- Keeps two parallel slide tubes of a trombone at their spacing. Both are 16 mm outside, with 23 mm between their faces.
- Datum: the face of the first tube. A post on it has a 3.1 mm hole, square to the tube. The hole's mouth is 8.05 mm and its floor 3.05 mm from the datum.
- The second tube is bare. It is thin and honed inside, so it may be soldered to but not drilled.
- Along the second tube at least 35 mm is free above the level of the post.
- Load: 10 N sideways between the tubes.
- Two per instrument: 300 a year.

One end is settled: a 3 mm wire, pushed to the floor of the post's hole. The question is how to hold on to the bare tube. A wire butted against it would have only 7 mm² of solder. Instead the wire turns through a right angle and lies along the tube, where 20 mm of its length is soldered.

The run across is 18.4 mm to the upright part's axis, which leaves 0.05 mm for solder against the second tube. The upright rises 27 mm in all. The bend has a 7 mm centre-line radius, more than two wire diameters, so it forms cleanly, and it starts 6.4 mm beyond the post's mouth.

With 10 N sideways over the 15 mm between post and tube, the wire sees at most 150 / 2.65 = 57 MPa. Plain C260 brass wire bears that, bends easily and takes solder well.

The part in OpenSCAD (millimetres):

```openscad
/*
Bent stay.

The origin is the centre of the wire's end, on the floor of the post's hole,
3.05 mm from the first tube's face. The wire runs toward -X, then rises along +Z.
*/

$fn = 96;

SOLDER = 0.1;
TIGHT_R = 19.5;
F_SPAN = 2 * TIGHT_R;
F_OUTER = 16;
POST_LENGTH = 8;
POST_DEPTH = 5;
STAY_WIRE = 3;
STAY_RISE = 27;
STAY_R = 7;
STAY_REACH = F_SPAN - F_OUTER - SOLDER - POST_LENGTH + POST_DEPTH;

corner_x = STAY_WIRE / 2 - STAY_REACH;
eps = 0.01;

module wire(length) {
    cylinder(h = length, d = STAY_WIRE);
}

module bend() {
    rotate([90, 0, 0])
        rotate(180)
            rotate_extrude(angle = 90)
                translate([STAY_R, 0])
                    circle(d = STAY_WIRE);
}

union() {
    rotate([0, -90, 0])
        wire(-corner_x - STAY_R + eps);

    translate([corner_x + STAY_R, 0, STAY_R])
        bend();

    translate([corner_x, 0, STAY_R - eps])
        wire(STAY_RISE - STAY_R + eps);
}
```
